- Corrects a finished centrifuge basket that is heavy on one side. A typical correction is 150 g mm; size and angle are settled on each basket.
- It lies on the outside of the shell, stainless 304, 306 mm across.
- Heights from the shell's foot: a step at 167.2 mm is the upper limit. The lip ring's skirt, also 304 and 308 mm across, begins 0.3 mm above the step. Below the step, 4 mm holes are centred at 159.5 mm, 16 mm apart round the wall, and the next row at 151 mm. No hole may be covered.
- It must stay on for life at 3,000 rpm, wet with filtrate, wiped with ethanol and autoclaved.
- About 60 a year.

The room is a web 12 mm wide between two holes, from the step down to the next row. A plate 7 mm wide and 12 mm high, its top level with the step, leaves 2.5 mm at each side and 2.2 mm beneath for a weld all round. Along the top there is no open wall: there the weld fills the 0.3 mm gap under the lip ring's skirt, and joins the plate to skirt and shell.

At 1.5 mm thick it weighs 1.0 g. Its middle lies 154 mm from the axis, so without its weld it corrects about 154 g mm. At 3,000 rpm it pulls outward with only 15 N, little for a weld round all four edges.

It is cut from 304 sheet, which welds to the shell and stands the same cleaning, and is curved to lie flat on the wall without a gap behind. The outline is a plain rectangle, so the fitter can trim it to the value that the balancing machine shows, less the weld's share. Filler counts: 1.5 mm fillets along the sides and the lower edge weigh about 0.28 g, which adds some 42 g mm to the plate's own 154. As drawn, it therefore corrects about 196 g mm, too much for the typical 150. For that, its lower edge must be trimmed until it is 9 mm high: the plate then gives 116 g mm and its shorter fillets 34.

The model, in OpenSCAD:

```openscad
// Balance weight. z = 0 is its lower edge, 155.2 mm above the shell's foot; the z axis is the basket's.

$fn = 2880;

BORE_R = 150;
WALL = 3;  // the shell's
SHELL_R = BORE_R + WALL;
WEIGHT_W = 7;
WEIGHT_H = 12;
WEIGHT_T = 1.5;

module weight() {
    rotate_extrude(angle = WEIGHT_W / SHELL_R * 180 / PI)
        translate([SHELL_R, 0])
            square([WEIGHT_T, WEIGHT_H]);
}

weight();
```
